A key turns this part by 90° with up to 1.7 N m, and it moves two latch arms in a wafer box's door; 200,000 a year, run dry. All sizes count from the key's axis and the door's face. The key comes through a 5.3 x 14 mm slot in a cover 2.5 mm thick and reaches 12 mm deep. The part turns on a fixed polycarbonate boss, 23 mm outside and 19.8 mm inside, whose top is 9.6 mm deep; the floor is 16.5 mm deep. The arms lie opposite each other with tops 9.9 mm deep and 6 mm pins that end 6.6 mm deep. The pins must go from 21 mm radius (open) to 29 mm (locked), and a push on them must not unlock. Four fixed bumps peak at 36 mm radius, 34.5° either side of a line square to the arms, inside a wall at 38.5 mm; both end positions should click.

Acetal slides dry on PC and makes good springs, so one injection moulding does it all.

The body is a disc 70 mm across and 3 mm thick, just above the arms. Two curved slots, 6.3 mm wide, lead the pins from 21 to 29 mm. The last 12° of each follow a circle about the axis, so a push on an arm has no lever to turn the disc. The slots' ends are the stops: 1,700 / (2 × 21) = 40 N on each pin.

A sleeve runs round the boss with 0.3 mm of play. The key's socket dips inside the boss, 12.2 mm deep, and ribs tie it to a 33 mm hub that ends 0.2 mm under the cover.

Two fingers, 2 x 3 mm and about 21 mm long, are cut free from the disc's edge. Their noses reach 38.1 mm and spring in by 2.1 mm at a bump: 1.5 × 2 × 2.1 / 21² = 1.4% strain. I expect a click of roughly 0.2 N m.

The part in CadQuery (millimetres):

```python
"""Cam. Origin on the key's axis in the door's face; drawn locked."""

import math
import cadquery as cq

DRAFT = 0.6
SLOPE = math.tan(math.radians(DRAFT))
PLAY = 0.25
DOOR_T = 19
KEY_SLOT = (5.3, 14)
KEY_DEPTH = 12.2
LEAD_IN = 0.5
SKIN = 2.5
FLOOR, RIB_TOP = SKIN - DOOR_T, -SKIN - 0.1
TRACK_Z = -13.5
ARM_T = 3.5
ARM_PIN = 6
ARM_Z = TRACK_Z + 0.1
ARM_TOP = ARM_Z + ARM_T
CAM_R, CAM_T, CAM_Z, JOURNAL_D, HUB_D = 35, 3, ARM_TOP + 0.4, 23, 33
LOCKED_R, OPEN_R, DWELL, TURN = 29, 21, 12, 90  # the cam's slots
FINGER_T = 2
FINGER_BOX = (18.5, -5.5, -30)
NOSE_AT = 36.3
NOSE_R = 1.8


def boss(inside, outside, root, tip):
    """A drafted tube; its radii hold at the tip."""
    lean = abs(tip - root) * SLOPE
    return (
        cq.Workplane("XZ")
        .polyline([(inside - lean, root), (outside + lean, root), (outside, tip), (inside, tip)])
        .close()
        .revolve(360, (0, 0, 0), (0, 1, 0))
    )


def rounded_block(width, length, radius, z, height):
    """A drafted block with rounded corners; its sizes hold at z."""
    section = cq.Sketch().rect(width, length).vertices().fillet(radius)
    return cq.Workplane("XY", origin=(0, 0, z)).placeSketch(section).extrude(height, taper=DRAFT)


def on_track(angle):
    """A point on the dwell of the cam's slot."""
    return LOCKED_R * math.cos(math.radians(angle)), LOCKED_R * math.sin(math.radians(angle))


top, (x0, y0, y1) = CAM_Z + CAM_T, FINGER_BOX
plate = cq.Workplane("XY", origin=(0, 0, CAM_Z))

track = (
    plate.moveTo(0, LOCKED_R)
    .threePointArc(on_track(90 - DWELL / 2), on_track(90 - DWELL))
    .tangentArcPoint((OPEN_R, 0), relative=False)
    .offset2D((ARM_PIN + 0.3) / 2)
    .extrude(CAM_T)
)

plate = cq.Workplane("XY", origin=(0, 0, CAM_Z))
rim = plate.circle(CAM_R - FINGER_T).extrude(CAM_T)
plate = cq.Workplane("XY", origin=(0, 0, CAM_Z))
strip = plate.moveTo(x0, y1).rect(4, y0 - y1, centered=False).extrude(CAM_T)
plate = cq.Workplane("XY", origin=(0, 0, CAM_Z))
window = (
    plate.moveTo(x0, y1)
    .rect(CAM_R, y0 - y1, centered=False)
    .extrude(CAM_T)
    .intersect(rim)
    .union(strip)
)

cam = cq.Workplane("XY", origin=(0, 0, CAM_Z)).circle(CAM_R).extrude(CAM_T)
for angle in (0, 180):
    cam = cam.cut(track.rotate((0, 0, 0), (0, 0, 1), angle))
    cam = cam.cut(window.rotate((0, 0, 0), (0, 0, 1), angle))  # frees a spring finger

noses = (
    cq.Workplane("XY", origin=(0, 0, CAM_Z))
    .polarArray((CAM_R + NOSE_AT) / 2, -TURN / 2, 360, 2)
    .slot2D(NOSE_AT - CAM_R + 2 * NOSE_R, 2 * NOSE_R)
    .extrude(CAM_T)
)
cam = cam.union(noses)
cam = cam.union(boss(HUB_D / 2 - 2, HUB_D / 2, top, RIB_TOP - 0.1))
cam = cam.union(boss(JOURNAL_D / 2 + PLAY + 0.1, JOURNAL_D / 2 + 2.2, CAM_Z, FLOOR + 1))

# Socket for the key's head, tied to the hub where the head bears
rib_h = RIB_TOP - 0.1 - top
lean = rib_h * SLOPE
ribs = (
    cq.Workplane("XY", origin=(0, 0, top))
    .pushPoints([(0, 5), (0, -5)])
    .rect(HUB_D - 4 + 2 * lean, 2 + 2 * lean)
    .extrude(rib_h, taper=DRAFT)
)
cam = cam.union(ribs)
for end in (RIB_TOP - 0.1, -KEY_DEPTH - 1.6):
    cam = cam.union(rounded_block(KEY_SLOT[0] + 3.6, KEY_SLOT[1] + 3.6, 2.6, CAM_Z, end - CAM_Z))
cam = cam.cut(rounded_block(KEY_SLOT[0] + 0.2, KEY_SLOT[1] + 0.2, 0.8, 0, -KEY_DEPTH))
cam = cam.edges(
    cq.selectors.BoxSelector((-3, -8, RIB_TOP - 0.2), (3, 8, RIB_TOP), boundingbox=True)
).chamfer(LEAD_IN)

result = cam
```
